Each coil side in a 200 V motor's stator must be insulated from the steel tooth it is wound on and from the next coil, which belongs to another phase. Measured from the motor's axis along the tooth, the winding window runs from 16.2 to 24.4 mm beside a tooth 4.4 mm wide and 39 mm long, with 0.4 mm corner radii and the next tooth 30 degrees on; end pieces with feet 2 mm high sit on both ends of the tooth. The coil is wound from the open side of the slot, may reach 125 °C and is potted later. The yearly need is 480,000, so both material and handling must be cheap.

Space in the slot is worth copper, so the insulation has to be thin. I use polyester film 0.2 mm thick, which suits class B, cut on a steel-rule die and creased hot. A moulded wall would have to be thicker and take room from the copper.

The film runs along the tooth's shoe, up its flank and along the yoke. It then turns back down the middle of the slot. This last leaf stands open while the coil is wound and is folded in afterwards. With its neighbour's leaf it puts 0.4 mm of film between two phases.

The liner is 43 mm long and stands 2 mm out of each end of the tooth, level with the feet of the end pieces, so that no wire meets a steel edge. The creases follow the 0.4 mm corners, and the flank stays flat.

CAD program (FreeCAD, mm):

```python
"""Slot liner. Wraps one side of a coil; z = 0 is the stack's middle. Its last leaf stands open for winding, and then parts the phases."""

import math
import FreeCAD as App
import Part
from FreeCAD import Vector

SHEET, SHEETS = 0.5, 78
STACK = SHEET * SHEETS
TEETH = 12
TOOTH = 4.4
SHOE_BACK, YOKE_BACK = 16.2, 24.4  # the ends of the winding's window, along the tooth
LINER_T, LINER_R, LINER_PROUD = 0.2, 0.2, 2  # polyester film, class B


def tan(degrees):
    return math.tan(math.radians(degrees))


def polar(radius, degrees):
    return radius * math.cos(math.radians(degrees)), radius * math.sin(math.radians(degrees))


TOOTH_PITCH = 360 / TEETH


def slot_side(x, inset):
    """The point over x that lies inset short of the slot's middle, beside the tooth on +x."""
    return x, x * tan(TOOTH_PITCH / 2) - inset / polar(1, TOOTH_PITCH / 2)[0]


def liner_path():
    """Corners of the film's middle: along the shoe, the tooth's flank and the yoke, and back down the slot's middle."""
    half = LINER_T / 2
    shoe, yoke, flank = SHOE_BACK + half, YOKE_BACK - half, TOOTH / 2 + half
    return [slot_side(shoe, 1.5 * LINER_T), (shoe, flank), (yoke, flank), slot_side(yoke, half), slot_side(SHOE_BACK - LINER_T, half)]


def liner_side(radius):
    """Edges of the side of the film that turns its corners, all to the left, at this radius."""
    middle = LINER_R + LINER_T / 2
    path = [Vector(x, y, 0) for x, y in liner_path()]
    normals = [Vector(p.y - q.y, q.x - p.x, 0).normalize() for p, q in zip(path, path[1:])]
    edges = []
    start = path[0] - normals[0] * (radius - middle)
    for corner, n, m in zip(path[1:-1], normals, normals[1:]):
        centre = corner + (n + m) * (middle / (1 + n.dot(m)))
        arc_start, arc_end = centre - n * radius, centre - m * radius
        arc_middle = centre - (n + m).normalize() * radius
        edges.append(Part.makeLine(start, arc_start))
        edges.append(Part.Arc(arc_start, arc_middle, arc_end).toShape())
        start = arc_end
    edges.append(Part.makeLine(start, path[-1] - normals[-1] * (radius - middle)))
    return edges


outer = liner_side(LINER_R + LINER_T)
inner = liner_side(LINER_R)
first_end, last_end = [Part.makeLine(outer[i].Vertexes[i].Point, inner[i].Vertexes[i].Point) for i in (0, -1)]
profile = Part.Face(Part.Wire(outer + [last_end] + inner[::-1] + [first_end]))

height = STACK / 2 + LINER_PROUD
liner = profile.translated(Vector(0, 0, -height)).extrude(Vector(0, 0, 2 * height))

result = liner
Part.show(result)
```
